One of two cantilevers that carry a 10 mm table in front of a wafer tool's upright mounting plate. This one is on the operator's right. Distances are forward from the plate's face, right of its middle, and down from the table's top.

- Plate: six M6 threads, 154 and 169 right, 20.5, 60.5 and 100.5 down.
- Table: M4 threads 172 right, at 48, 60, 400 and 412 forward. Shims of 0 to 1 mm, normally 0.5, fill the gap, and the fitter must hold the table level while sliding them in.
- Floor sheet: top face 113 down, M3 screws 153 right, 360 and 415 forward.
- Handle support: two M5 screws through an upright face 141 right, at 174 and 188 forward, 77 down.
- Push-button support: two M3 screws in that face, 348 and 368 forward, 70 down. Its wires pass inward near the front.
- Room: 136 to 180 right, up to 460 forward. Beyond 180 lie the handle's bar and a cover's flange.
- Load: a 250 N lean, 432 forward, possibly all on this side.
- Cleanroom; 100 a year.

Everything asked for lies on four planes: plate, table, floor and the upright face for the supports. One 3 mm stainless sheet, laser-cut and folded, makes them all without welding. It forms a channel 410 mm long and 102.5 mm high, open outward, so the handle and button supports screw to its web from outside.

The top flange is 40 mm wide and sits 0.5 mm under the table for the normal shim. Two tapped holes beside the shims take set screws that hold the table level.

At the back, the web narrows to 86.5 mm between the bend reliefs. There the full lean gives 250 × 413 / (3 × 86.5² / 6) = 28 MPa. The folded rear flange also bends between web and screws, so a load test must cover it.

A notch 52 mm long in the web's front end passes the wires. Its 8 mm corner radii avoid sharp inside corners.

The model, in OpenSCAD:

```openscad
// Right table bracket.

$fn = 96;

eps = 0.01;

// directions, as turns of +z
UP = [0, 0, 0];
DOWN = [180, 0, 0];
LEFT = [-90, 0, 0];
FRONT = [0, -90, 0];

// clearance holes to ISO 273
CLEAR_4 = 4.5;
CLEAR_5 = 5.5;
CLEAR_6 = 6.6;

STOUT = 3;
BEND_R = 4;  // inside radius
BEND_ROOT = 8;
BRACKET_HOLES = [for (y = [154, 169], z = [754.5, 794.5, 834.5]) [y, z]];
HANDLE_Z = 778;
HANDLE_L = 156;
STAY_HOLES = [-18, -32];
BUTTON_AT = [-358, 180];
BUTTON_Z = -90;
BUTTON_LEG_HOLES = [[-10, 20], [10, 20]];
FLOOR_HOLES = [[-360, 153], [-415, 153]];
TABLE_Z = 855;
TABLE_T = 10;

// two channels carry the table
BRACKET_L = 430;
BRACKET_H = 103;
BRACKET_IN = 138;
BRACKET_TOP = 178;
BRACKET_BOTTOM = 160;
BRACKET_NECK_X = -20;
BRACKET_FLANGE_Z = [-110, -11];

// room for the push button's wires
BRACKET_NOTCH_L = 52;
BRACKET_NOTCH_Z = [-97, -30];
BRACKET_NOTCH_R = 8;

SHIMS_AT = [[-54, 172], [-406, 172]];
SHIM_T = 0.5;
SHIM_PITCH = 12;
LEVEL_HOLES = [[-78, 168], [-382, 168]];
PILLAR_AT = [-296, 760];  // a pillar is screwed to the left bracket here; on the right one the hole stays empty
BRACKET_FACE = -TABLE_T - SHIM_T;

TABLE_HOLES = [for (p = SHIMS_AT, dx = [-SHIM_PITCH / 2, SHIM_PITCH / 2]) [p.x + dx, p.y]];
BUTTON_SCREWS = [for (p = BUTTON_LEG_HOLES) [BUTTON_AT.x + p.x, BUTTON_Z + p.y]];

function unit(v) = v / norm(v);
function left_of(v) = [-v.y, v.x];

// Points of the corner p between its neighbours a and b, rounded to radius r.
function rounded(a, p, b, r) =
    r == 0 ? [p] :
    let (
        u = unit(a - p),
        v = unit(b - p),
        half = acos(u * v) / 2,
        centre = p + unit(u + v) * r / sin(half),
        from = p + u * r / tan(half) - centre,
        start = atan2(from.y, from.x),
        sweep = sign(cross(p - a, b - p)) * (180 - 2 * half),
        steps = ceil($fn * abs(sweep) / 360)
    )
    [for (i = [0:steps]) centre + r * [cos(start + sweep * i / steps), sin(start + sweep * i / steps)]];

// A shape of lines through corners [u, v, radius].
module outline(corners) {
    n = len(corners);
    points = [for (c = corners) [c.x, c.y]];
    polygon([
        for (k = [0:n - 1])
            each rounded(points[(k + n - 1) % n], points[k], points[(k + 1) % n], corners[k][2])
    ]);
}

// Section of a bent sheet that lies to the left of a path with left turns.
module folded(path, t) {
    last = len(path) - 1;
    lefts = [for (k = [0:last - 1]) left_of(unit(path[k + 1] - path[k]))];
    near = [for (k = [0:last]) [path[k].x, path[k].y, k == 0 || k == last ? 0 : BEND_R + t]];
    far = [
        for (k = [last:-1:0])
            let (
                m = lefts[max(k - 1, 0)],
                n = lefts[min(k, last - 1)],
                q = path[k] + (m + n) * t / (1 + m * n)
            )
            [q.x, q.y, k == 0 || k == last ? 0 : BEND_R]
    ];
    outline(concat(near, far));
}

// Holes through the sheet, from its face at the points along the way.
module holes(points, way, d) {
    for (p = points)
        translate(p) rotate(way) translate([0, 0, -eps])
            cylinder(d = d, h = STOUT + 2 * eps);
}

module notch() {
    r = BRACKET_NOTCH_R;
    translate([0, BRACKET_IN + STOUT + eps, 0]) rotate([90, 0, 0])
        linear_extrude(STOUT + 2 * eps)
            translate([-BRACKET_L - BRACKET_NOTCH_L + r, BRACKET_NOTCH_Z[0] + r])
                offset(r = r)
                    square([2 * BRACKET_NOTCH_L - 2 * r, BRACKET_NOTCH_Z[1] - BRACKET_NOTCH_Z[0] - 2 * r]);
}

module left_table_bracket() {
    top = BRACKET_FACE;
    bottom = -TABLE_T - BRACKET_H;
    neck = BRACKET_NECK_X;
    low = BRACKET_FLANGE_Z[0];
    high = BRACKET_FLANGE_Z[1];

    difference() {
        union() {
            translate([-BRACKET_L, 0, 0]) rotate([90, 0, 90])
                linear_extrude(BRACKET_L + neck)
                    folded([[BRACKET_TOP, top], [BRACKET_IN, top], [BRACKET_IN, bottom], [BRACKET_BOTTOM, bottom]], STOUT);

            // between the bend reliefs
            translate([neck - eps, BRACKET_IN, bottom + BEND_ROOT])
                cube([STOUT + 2 * eps, STOUT, top - bottom - 2 * BEND_ROOT]);

            translate([0, 0, low])
                linear_extrude(high - low)
                    folded([[neck + STOUT, BRACKET_IN], [0, BRACKET_IN], [0, BRACKET_TOP]], STOUT);
        }
        notch();
        holes([for (p = BRACKET_HOLES) [0, p[0], p[1] - TABLE_Z]], FRONT, CLEAR_6);
        holes([for (p = TABLE_HOLES) [p.x, p.y, top]], DOWN, CLEAR_4);
        holes([for (p = LEVEL_HOLES) [p.x, p.y, top]], DOWN, 4);
        holes([for (p = FLOOR_HOLES) [p.x, p.y, bottom]], UP, 3);
        holes([for (x = STAY_HOLES) [x - HANDLE_L, BRACKET_IN, HANDLE_Z - TABLE_Z]], LEFT, CLEAR_5);
        holes([[PILLAR_AT[0], BRACKET_IN, PILLAR_AT[1] - TABLE_Z]], LEFT, CLEAR_4);
        holes([for (p = BUTTON_SCREWS) [p[0], BRACKET_IN, p[1]]], LEFT, 3);
    }
}

mirror([0, 1, 0]) left_table_bracket();
```
